- Holds the sensor that finds the home position of a steered wheel.
- Sensor: inductive, M8 x 1 thread, 20 mm long, 6 g. It points straight up at radius 72 from the steering axis. Its height must be adjustable and then locked with a thin nut.
- Target: a steel cam that passes 2 mm above the underside of a 6 mm plate. The gap to the sensor is set to 1.5 mm.
- The holder fixes to that underside, where two M3 threads lie at radius 61, 5 mm each side of the sensor's radial line. The plate ends at radius 66.
- A casting below the plate reaches out to radius 56.5 on the sensor's radial line. Its side is left as it comes from the sand and slants by 4°, so that 8 mm to one side of that line it reaches 57.1.
- No load but vibration and the lead's weight. 600 a year.

The sensor stands 6 mm beyond the plate's edge, so a small flat tab that reaches out under the plate does the job. It is cut by laser from 5 mm S235, then drilled and tapped.

The thickness comes from the sensor's thread: 5 mm gives five turns of M8 x 1. Turning the sensor sets the 1.5 mm gap, and the thin nut locks it from below.

The tab is 23 x 18 mm with 3 mm corners. It runs from radius 58 to radius 81, which leaves 5 mm of metal round the sensor's hole. The casting sets the inner end: a sand-cast side can stray by about 1 mm, and a tab from radius 57 would clear it by only 0.08 mm at one corner. From radius 58 the gap there is 1.1 mm, and 1.3 mm of metal is left beside the screw holes. Two 3.4 mm holes, 10 mm apart, take the M3 screws from below. Two screws keep the tab from turning, so the sensor stays on its radius.

The part in build123d (millimetres):

```python
"""Sensor holder. Tapped M8 x 1 for the home sensor.
The origin lies on the sensor's axis, at the tab's lower face; x points away from the steering axis, and z up to the plate"""

from build123d import *

THREADS = {2: (0.4, 2.4, 3.8, 1.5), 3: (0.5, 3.4, 5.5, 2.5), 4: (0.7, 4.5, 7, 3), 5: (0.8, 5.5, 8.5, 4), 6: (1, 6.6, 10, 5), 8: (1.25, 9, 13, 6)}
PLATE_CORNER_R = 3
HOME_R = 72
HOME_D = 8
HOLDER_T = 5
HOLDER_W = 18
HOLDER_IN = 58  # 1.1 clear of the casting, whose side can stray by about 1
HOLDER_SCREW_R = 61
HOLDER_SCREW_HALF = 5


def holder_outline():
    with BuildSketch() as sketch:
        with Locations((HOLDER_IN - HOME_R, 0)):
            RectangleRounded(HOME_R - HOLDER_IN + HOLDER_W / 2, HOLDER_W, PLATE_CORNER_R, align=(Align.MIN, Align.CENTER))
    return sketch.sketch


with BuildPart() as holder:
    extrude(holder_outline(), HOLDER_T)
    Hole(HOME_D / 2)
    with Locations([(HOLDER_SCREW_R - HOME_R, y * HOLDER_SCREW_HALF) for y in (-1, 1)]):
        Hole(THREADS[3][1] / 2)

result = holder.part
```
